Water thrown up by a robot's drive wheel must not reach the electronics beside it, so the wheel's opening in the base plate needs a cover. Datum: the plate's top face, in the middle of the opening, which is 52 mm wide and 166 long. From 23 to 49 aft of the middle, a notch widens it by 13.5 inboard, where the 4 mm release cable of the wheel's brake passes and swings. The tyre is 165 in diameter and 45 wide, its axle lies 38.5 below the datum, and it can rise 10. Two M4 threads in the plate are 35 inboard, 72 fore and aft. The foot of a steel frame begins 41 inboard at those threads, and a tray closes the space 131 above. The cover carries no load. 5,000 a year.

A thin hollow shell that follows the tyre is easiest to mould, so this is ABS with a 2 mm wall, open below and gated on its crown. Its roof is an arc of 98 mm outside radius about the axle. Inside, 13.5 mm remain over the tyre at rest and about 3.5 mm when the wheel has risen fully.

The shell is 56 mm wide at its foot, so its walls stand on the plate just outside the 52 mm opening, except where the inboard wall crosses the notch. They lean in by 1 degree for release from the tool, and still leave over 2 mm beside the tyre at the top. Two 3 mm tabs with 4.5 mm holes reach inboard to the threads and end 1 mm short of the frame's foot. With nothing needed on the outboard side, both screws are driven from above.

The shell alone would not keep the water from the electronics: the notch reaches 39.5 inboard and the wall only 28, so 11.5 x 26 mm would stay open beside it. A moulded lip would have to leave the cable room to swing, so a flap of soft silicone rubber closes the gap, 18 x 38 and 1.5 thick, cut from sheet, one to each cover. It goes on once the cover is screwed down. Neutral-cure silicone glues it to the wall, where a loose edge would lift under the spray, and to at least 6 mm of plate on its other three sides. It ends 55 aft of the middle, 3 short of the frame's foot. The cable passes a 6 mm slit in the middle of the gap. The slit opens to 12 mm round and the cable measures 12.6, so the lips close on it all round, and the soft rubber gives as it swings.

The model, in CadQuery:

```python
"""Wheel arch."""

import cadquery as cq

WALL = 3
THIN = 2
DRAFT = 1
T = 3
PLATE_Z = 118
PLATE_TOP = PLATE_Z + T
WHEEL_D = 165
WHEEL_X = 163.5
AXLE_Z = WHEEL_D / 2
ARCH_R, ARCH_SCREW = 98, (128.5, 72)


def arch_body(inset):
    drum = cq.Workplane("YZ", origin=(-50, 0, AXLE_Z - PLATE_TOP)).circle(ARCH_R - inset).extrude(100)
    return drum.intersect(cq.Workplane("XY").rect(56 - 2 * inset, 220).extrude(70, taper=DRAFT))


tabs = [(ARCH_SCREW[0] - WHEEL_X, s * ARCH_SCREW[1]) for s in (-1, 1)]
pads = (
    cq.Workplane("XY")
    .pushPoints([(x + 2, y) for x, y in tabs])
    .rect(14, 14)
    .extrude(WALL)
    .edges("|Z")
    .fillet(3)
)
screw_holes = cq.Workplane("XY").pushPoints(tabs).circle(4.5 / 2).extrude(WALL)

result = (
    arch_body(0)  # beside its inboard wall, a glued rubber flap closes the plate's notch
    .union(pads)
    .cut(arch_body(THIN))
    .cut(screw_holes)
)
```
